- Closes the rod end of a 250 bar cylinder, guides the 60 mm rod and stops the piston.
- Datum: the barrel's mouth. The barrel is 110 mm in the bore and 124 mm outside, threaded M114 × 1.5 for 22 mm from the mouth.
- The piston must stop 41 mm inside the mouth.
- It holds a 60 × 70 × 8 rod seal with a 1.5 mm backup ring, a wiper for a 60 mm rod, and a 104 × 3.5 O-ring with its backup ring against the bore.
- Load: 238 kN outward each time the piston lands.
- Mud outside, oil inside. Owners may reseal it.
- One a cylinder, 120 a year.

I turn the gland from ductile iron, because the iron can guide the rod itself and no separate guide bush is needed. The bore is 60.15 mm, with a 20 mm land inside the rod seal.

The inner 19 mm is a plain pilot in the barrel and carries the O-ring groove, so the static seal sits ahead of the thread and keeps oil off it. The thread engages over about 16.5 mm: 238,000 / (π × 114 × 16.5 × 0.5) = 81 MPa in shear. A 5 mm flange, 124 mm across, seats on the barrel's mouth and sets where the piston stops.

The wiper sits outermost to keep mud from the rod seal. Two 8 mm holes in the outer face take a pin spanner for resealing.

The model, in FreeCAD:

```python
"""Gland. z from its inner face. Its iron bore guides the rod."""

import math
import FreeCAD as App
import Part
from FreeCAD import Vector

BORE = 110
SKIM_D = 124
RELIEF_W = 4
GLAND_L, GLAND_FLANGE, GLAND_THREAD, GLAND_THREAD_L, GLAND_BORE = 46, 5, 114, 22, 60.15  # the bore leaves room for the rod's chrome
GLAND_RING_AT = 4.5
GLAND_RING_D = 104.4
GLAND_RING_W = 6.2
ROD_SEAL_AT = 21
ROD_SEAL_W = 10
ROD_SEAL_D = 70
WIPER_AT, WIPER_W, WIPER_D, WIPER_LIP_D = 37, 5, 68, 66  # the wiper maker's groove
SPANNER_D = 8
SPANNER_DEEP = 8
SPANNER_PCD = 88
SLIP = 0.06  # pilots in their bores


def turned(*profile):
    """A solid of revolution about z through points (diameter, z)."""
    points = [Vector(d / 2, 0, z) for d, z in profile]
    face = Part.Face(Part.makePolygon(points + points[:1]))
    piece = face.revolve(Vector(0, 0, 0), Vector(0, 0, 1), 360)
    return Part.makeSolid(piece.Shells[0])


def drilled(d, depth, point=118):
    """A drill's room below z = 0, with its point."""
    tip = -depth - d / 2 / math.tan(math.radians(point / 2))
    return turned((0, 2), (d, 2), (d, -depth), (0, tip))


def groove(d, bottom, at, width):
    return [(d, at), (bottom, at), (bottom, at + width), (d, at + width)]


GLAND_SHOULDER = GLAND_L - GLAND_FLANGE
GLAND_PILOT_L = GLAND_SHOULDER - GLAND_THREAD_L

d, relief = BORE - SLIP, GLAND_SHOULDER - RELIEF_W
gland = turned((d - 2, 0), (d, 2), *groove(d, GLAND_RING_D, GLAND_RING_AT, GLAND_RING_W), (d, GLAND_PILOT_L),
               (GLAND_THREAD, GLAND_PILOT_L + 1.5), *groove(GLAND_THREAD, GLAND_THREAD - 3, relief, RELIEF_W)[:3], (SKIM_D, GLAND_SHOULDER),
               (SKIM_D, GLAND_L - 1), (SKIM_D - 2, GLAND_L), (WIPER_LIP_D, GLAND_L), *groove(WIPER_LIP_D, WIPER_D, WIPER_AT, WIPER_W)[:0:-1],
               (GLAND_BORE, WIPER_AT), *groove(GLAND_BORE, ROD_SEAL_D, ROD_SEAL_AT, ROD_SEAL_W)[::-1], (GLAND_BORE, 1), (GLAND_BORE + 2, 0))
for side in (-1, 1):
    gland = gland.cut(drilled(SPANNER_D, SPANNER_DEEP).translated(Vector(0, side * SPANNER_PCD / 2, GLAND_L)))

result = gland
Part.show(result)
```
